The spray tank of a drone needs a threaded outlet in its floor. The tank is moulded from HDPE with a 3 mm wall, and a 20 mm hole is cut in the level floor for this piece.

From the floor's underside, measured down, a strainer with a G1/4 male thread 10 mm long screws in. This parallel thread doesn't seal by itself, so it goes in with thread sealant. It weighs 34 g, hangs 58 mm below its thread's shoulder and gets knocked when the machine lands in stubble. Hirers also unscrew it to clean it. The joint to the tank must never leak, last out years of crop chemicals and need no upkeep. The nearest neighbour, a pump, is 39 mm from the hole's centre. One per aircraft, 400 a year.

A loose fitting with a gasket would need retightening, as polyethylene creeps. If the outlet is HDPE too, it can be spun against the tank and welded, and there is no gasket left to fail. That asks for a round piece with a flat face, and at 400 a year it is simply turned from rod.

The weld face is a flange of 32 mm diameter and 3 mm thickness, 6 mm wider than the hole all round. A spigot of 19.8 mm centres it in the hole and ends level with the tank's inside.

Below the flange stands a neck of 24 mm diameter. Its 5.4 mm wall round the G1/4 thread resists a knock on the strainer. The neck ends 12 mm under the floor, which takes the strainer's whole 10 mm thread.

CAD program (FreeCAD, mm):

```python
"""Tank outlet, drawn upside down: z = 0 is the weld face on the floor's underside, and z counts downward from it."""

import FreeCAD as App
import Part
from FreeCAD import Vector

TANK_WALL = 3
OUTLET_HOLE = 20
OUTLET_FLANGE = (32, 3)
OUTLET_LENGTH = 12
G14 = 13.16

spigot = Part.makeCylinder(OUTLET_HOLE / 2 - 0.1, TANK_WALL, Vector(0, 0, -TANK_WALL))
flange = Part.makeCylinder(OUTLET_FLANGE[0] / 2, OUTLET_FLANGE[1])
neck = Part.makeCylinder(OUTLET_HOLE / 2 + 2, OUTLET_LENGTH - OUTLET_FLANGE[1], Vector(0, 0, OUTLET_FLANGE[1]))
bore = Part.makeCylinder(G14 / 2, TANK_WALL + OUTLET_LENGTH + 2, Vector(0, 0, -TANK_WALL - 1))

outlet = flange.multiFuse([spigot, neck]).cut(bore).removeSplitter()

result = outlet
Part.show(result)
```
